- Job: on each side of a driverless forklift, carry the inner end of the load wheel's axle, the outer end of the mast's pivot pin, and the beam that holds the mast upright.
- Datum: floor under the axle; x to the rear, z up.
- Axle: 50 mm, at x 0, z 165. This end takes 7 kN.
- Pivot pin: 40 mm, at x 70, z 220. This end takes about 4.6 kN.
- The mast's stay pulls forward with 5.7 kN at z 1,074, through a cross beam whose rear face is at x 250, z 950 to 1,030.
- A 12 mm plate, x 130 to 250, is welded on top at z 1,030 and runs across to the other side.
- A bulkhead's front face is at x 250; the deck's top is at z 535 and the wheel cover's at z 392.
- A button box fixes at x 190, z 772, on a 56 x 116 mm pattern.
- The fork carriage passes at x -170. Keep 60 mm off the floor.
- Axle and pivot must line up with those of the other side after assembly.
- 80 a year, indoors.

Three loads have to meet with their positions held, so I make cheek and post one plate. A separate post would put a joint in the stay's load path.

It is 20 mm S355, laser-cut. The 50.2 and 40.2 mm seats are milled before welding. Their 0.2 mm play lets mandrels pass through both sides, so the jig sets the alignment, and three 6.6 mm holes hold the plate for boring.

The front is rounded at 150 mm radius to follow the wheel cover and ends at x -122, 48 mm short of the carriage. The lower edge is at z 70. Above the deck the plate narrows to a post 120 mm wide, with 50 mm slots at 123 mm pitch; the top one is open at the end.

Beside the lowest slot the stay's moment is 5.7 kN x 529 mm = 3.0 kN m. Two 35 mm legs give 44,500 mm³, so bending is 68 MPa, far below 355. Four M4 threads take the button box.

The part in build123d (millimetres):

```python
"""Upright. Inner wheel cheek and tower post in one plate: it carries axle, mast pivot and tilt beam."""

import math
from build123d import *

SIDES = (-1, 1)
CUT = Mode.SUBTRACT
CLEAR = {3: 3.4, 4: 4.5, 5: 5.5, 6: 6.6, 8: 9, 10: 11, 12: 13.5, 16: 17.5}
PLATE = 20
SKIRT_Z = 70
LEDGE_Z = 392
DECK_Z = 535
TOWER_Z = 1030
NOSE_X = -122
DECK_X = 85
BULKHEAD_X = 250
NOSE_R = 150
NOSE_CENTRE_X = 5
NOSE_Z = LEDGE_Z - NOSE_R + math.sqrt(NOSE_R**2 - (NOSE_X - NOSE_CENTRE_X) ** 2)
TOWER_W = 120
TOWER_SLOT = (86, 50)
TOWER_SLOT_Z = 545
TOWER_SLOT_PITCH = 123
TOWER_X = BULKHEAD_X - TOWER_W / 2
UPRIGHT_TOOLING = [(-70, 130), (130, 130), (130, 330)]
JIG_PLAY = 0.2  # in the seats of axle and pivot pin; the plate is welded in place on mandrels through these finished bores
WHEEL_D = 330
AXLE_D = 50
AXLE_Z = WHEEL_D / 2
PIVOT_X = 70
PIVOT_Z = 220
PIVOT_D = 40
STATION_Z = 772
STATION_HOLES = (56, 116)


def outline(*corners):
    """A face through corners (x, y), or (x, y, radius) where they are rounded."""
    area = sum(a[0] * b[1] - a[1] * b[0] for a, b in zip(corners, corners[1:] + corners[:1]))
    with BuildSketch() as face:
        Polygon(*[c[:2] for c in corners[:: 1 if area > 0 else -1]], align=None)
        for x, y, *radius in corners:
            if radius:
                fillet(face.vertices().sort_by_distance((x, y, 0))[0], radius[0])
    return face.sketch


def holes(d, points):
    """Round holes in the open sketch."""
    with Locations(*points):
        Circle(d / 2, mode=CUT)


def grid(w, h, x=0, y=0):
    return [(x + sx * w / 2, y + sy * h / 2) for sx in SIDES for sy in SIDES]


def nose_outline(*rest):
    """The rounded front of a wheel cheek, closed by the corners that follow it."""
    with BuildSketch() as face:
        add(outline((NOSE_X, NOSE_Z), (NOSE_X, SKIRT_Z, 15), *rest, (NOSE_CENTRE_X, LEDGE_Z)))
        with BuildLine():
            RadiusArc((NOSE_X, NOSE_Z), (NOSE_CENTRE_X, LEDGE_Z), NOSE_R)
            Line((NOSE_CENTRE_X, LEDGE_Z), (NOSE_X, NOSE_Z))
        make_face()
    return face.sketch


front = BULKHEAD_X - TOWER_W
with BuildPart() as upright:
    with BuildSketch(Plane.XZ):
        add(nose_outline((BULKHEAD_X, SKIRT_Z), (BULKHEAD_X, TOWER_Z), (front, TOWER_Z), (front, DECK_Z), (DECK_X - 5, DECK_Z), (45, LEDGE_Z)))
        with Locations(*[(TOWER_X, TOWER_SLOT_Z + k * TOWER_SLOT_PITCH) for k in range(5)]):
            SlotOverall(*TOWER_SLOT, rotation=90, mode=CUT)
        holes(AXLE_D + JIG_PLAY, [(0, AXLE_Z)])
        holes(PIVOT_D + JIG_PLAY, [(PIVOT_X, PIVOT_Z)])
        holes(4, grid(*STATION_HOLES, TOWER_X, STATION_Z))
        holes(CLEAR[6], UPRIGHT_TOOLING)
    extrude(amount=PLATE / 2, both=True)

result = upright.part
```
